In a spring-applied brake, three of these posts hold a fixed plate at a set distance from the magnet. They also guide the armature between the two and keep it from turning.

- Magnet face to fixed plate: 11.0 mm, made up of this part and three 0.1 mm shims that are removed as the linings wear.
- An M4 screw passes through each and clamps the stack.
- Posts stand at radius 48.5 mm. A disc of radius 44 mm turns inside them; the fixed plate ends at radius 54 mm.
- The armature slides 0.2 to 0.3 mm along the post, in slots cut 0.1 mm wider than it.
- Side load on each: 40 N from the armature, 2.6 mm from the magnet, and 40 N from the plate at 11 mm.
- The length sets a 0.2 mm air gap.
- 60,000 a year.

Length is the size that matters, because an error in it goes straight into the 0.2 mm air gap. So the blank is pressed and sintered, which suits a plain ring at 60,000 a year, and its ends are ground to 10.7 mm. With three shims that makes 11.0 mm.

The 4.3 mm bore clears the M4 screw. The outside is 7.4 mm, which leaves 0.8 mm to the turning disc and a wall of 1.55 mm.

Taken as a cantilever from the magnet, the post sees 40 × 2.6 + 40 × 11 = 544 N mm. Over a section modulus of 35 mm³ that is about 15 MPa, little for sintered steel. The round outside lets the armature slide without corners to catch on.

CAD program (build123d, mm):

```python
"""Spacer."""

from build123d import *

COVER_END_S = 137.5
COVER_FLOOR_T = 4
BODY_L = 16.5
BODY_S = COVER_END_S - COVER_FLOOR_T - BODY_L
AIR_GAP = 0.2
ARMATURE_T = 4.8
DISC_T = 3
LINING_T = 1.5
ARMATURE_S = BODY_S - AIR_GAP - ARMATURE_T
DISC_S = ARMATURE_S - LINING_T - DISC_T
SPACER_S = DISC_S - LINING_T
SPACER_D = 7.4
SPACER_BORE = 4.3
GAP_SHIM, GAP_SHIMS = (4.1, 8, 0.1), 3  # DIN 988; one comes off each spacer when the gap has worn to 0.3
SPACER_L = BODY_S - SPACER_S - GAP_SHIMS * GAP_SHIM[2]


def outline(points, plane=Plane.XY):
    """A polygon; a third number rounds its corner."""
    with BuildSketch(plane) as sk:
        with BuildLine():
            Polyline(*[p[:2] for p in points], close=True)
        make_face()
        for x, y, radius in [p for p in points if len(p) > 2]:
            fillet(sk.vertices().sort_by_distance((x, y, 0))[0], radius)
    return sk.sketch


def half_section(points):
    return outline(points, Plane.XZ)


def ring_section(bore, outside, z0, z1):
    return half_section([(bore / 2, z0), (outside / 2, z0), (outside / 2, z1), (bore / 2, z1)])


bore = SPACER_BORE
outside = SPACER_D
width = SPACER_L

with BuildPart() as ring:
    revolve(ring_section(bore, outside, 0, width), Axis.Z)

result = ring.part
```
